Two fork uprights on a bin lift have to be joined into one carriage and hung from a lifting strap. Design the piece between them; five a year.

Datum: the uprights' front faces (y = 0, rearward positive), the middle between them (x = 0) and the forks' underside (z = 0).
- Uprights: 50 square steel tube, inner faces at x = ±275.
- Against those faces lie 5 mm steel fork plates, from y = 15 rearward and z 0 to 220.
- Two strap lugs at x = ±29, z 255 to 340, are welded to the rear of this piece. The strap's pin is at y = 27, z = 315.
- Lifting pull: up to 8 kN.
- Side load: 450 N on the bin, 645 behind the uprights' rear faces, must not skew the forks.
- Stay above z = 20 and below z = 400. The carriage is welded up as one and works outdoors.

The lift needs a deep plate between the uprights, and the side load needs stiffness in the horizontal plane. One 6 mm S355 blank gives both: a web 315 high, with its foot folded back 70 at the bottom.

Half of the side load on each fork makes 145 N m. In the foot, bending on its 70 mm depth, that is about 30 MPa. The web alone, with some 130 mm of unpierced height near each upright, would bend flatwise at about 185 MPa and let the forks swing.

The web is 550 wide to meet the uprights. The foot is 540, to fit between the two fork plates and be welded to them, and its rear corners are chamfered 2 mm to lead them in. Four triangular windows save weight but leave a solid strip in the middle and along the top, where the strap lugs pull. The four 9 mm holes low in the middle strip, well below the lugs, are spare.

The part in build123d (millimetres):

```python
"""Carriage apron. x and y are the brief's; the forks' underside, the brief's z = 0, is at z = 1300 here."""

from math import acos, sin, tan
from build123d import *

Z = Vector(0, 0, 1)
BOTH = (-1, 1)


def corners(wide, long, at=(0, 0)):
    """The places of a rectangular bolt pattern."""
    return [(at[0] + i * wide / 2, at[1] + j * long / 2) for i in BOTH for j in BOTH]


CLEAR = {3: 3.4, 4: 4.5, 5: 5.5, 6: 6.6, 8: 9, 10: 11, 12: 13}
TUBE = 50
FORK_X = 300
HEEL_T = 5
APRON_FROM, APRON_TO, APRON_T = 1335, 1650, 6
APRON_FLANGE, APRON_R = 70, 9  # its foot is folded back and welded between the fork plates, to hold the forks square against side loads


def rounded(points, r=0):
    """A polygon whose corners have the radius r, or the radius that a point gives as its third number."""
    edges, ends = [], []
    for k, point in enumerate(points):
        here, radius = Vector(*point[:2]), point[2] if len(point) > 2 else r
        back, on = [(Vector(*points[(k + i) % len(points)][:2]) - here).normalized() for i in BOTH]
        half = acos(max(-1, back.dot(on))) / 2
        ends.append((here + back * (radius / tan(half)), here + on * (radius / tan(half))))
        if radius:
            edges.append(Edge.make_three_point_arc(ends[k][0], here + (back + on).normalized() * (radius / sin(half) - radius), ends[k][1]))
    edges += [Edge.make_line(a[1], b[0]) for a, b in zip(ends, ends[1:] + ends[:1]) if (a[1] - b[0]).length > 1e-6]
    face = Face(Wire(edges))
    return face if face.normal_at().Z > 0 else -face


def folded(points, t, r):
    """The section of a sheet that is folded to the left at each of these outside corners."""
    line = [Vector(*p) for p in points]
    left = [Z.cross(b - a).normalized() for a, b in zip(line, line[1:])]
    inner = [p + (a + b) * (t / (1 + a.dot(b))) for p, a, b in zip(line, left[:1] + left, left + left[-1:])]
    bent = [0 < k < len(line) - 1 for k in range(len(line))]
    return rounded([(p.X, p.Y, (r + t) * b) for p, b in zip(line, bent)] + [(p.X, p.Y, r * b) for p, b in zip(inner, bent)][::-1])


def pierce(points, d):
    """Round holes in a sketch."""
    with Locations(*points):
        Circle(d / 2, mode=Mode.SUBTRACT)


half = FORK_X - TUBE / 2
between, relief = half - HEEL_T, APRON_FROM + APRON_T + APRON_R + 3
side = [(between, APRON_FROM), (between, relief, 3), (half, relief + HEEL_T), (half, APRON_TO)]
with BuildPart() as part:
    with BuildSketch(Plane.YZ):
        add(folded([(0, APRON_TO), (0, APRON_FROM), (APRON_FLANGE, APRON_FROM)], APRON_T, APRON_R))
    extrude(amount=half, both=True)
    with BuildSketch(Plane.XZ):
        add(rounded(side + [(-x, *rest) for x, *rest in side[::-1]]))
        for s in BOTH:
            add(rounded([(s * 258, APRON_FROM + 40), (s * 50, APRON_FROM + 40), (s * 258, APRON_TO - 70)], 16), mode=Mode.SUBTRACT)
            add(rounded([(s * 232, APRON_TO - 40), (s * 45, APRON_FROM + 92), (s * 45, APRON_TO - 40)], 16), mode=Mode.SUBTRACT)
        pierce(corners(36, 36, (0, APRON_FROM + 40)), CLEAR[8])
    extrude(amount=-APRON_FLANGE, mode=Mode.INTERSECT)
    chamfer(part.edges().filter_by(Axis.Z).group_by(Axis.Y)[-1], 2)  # leads the fork plates in

result = part.part
```
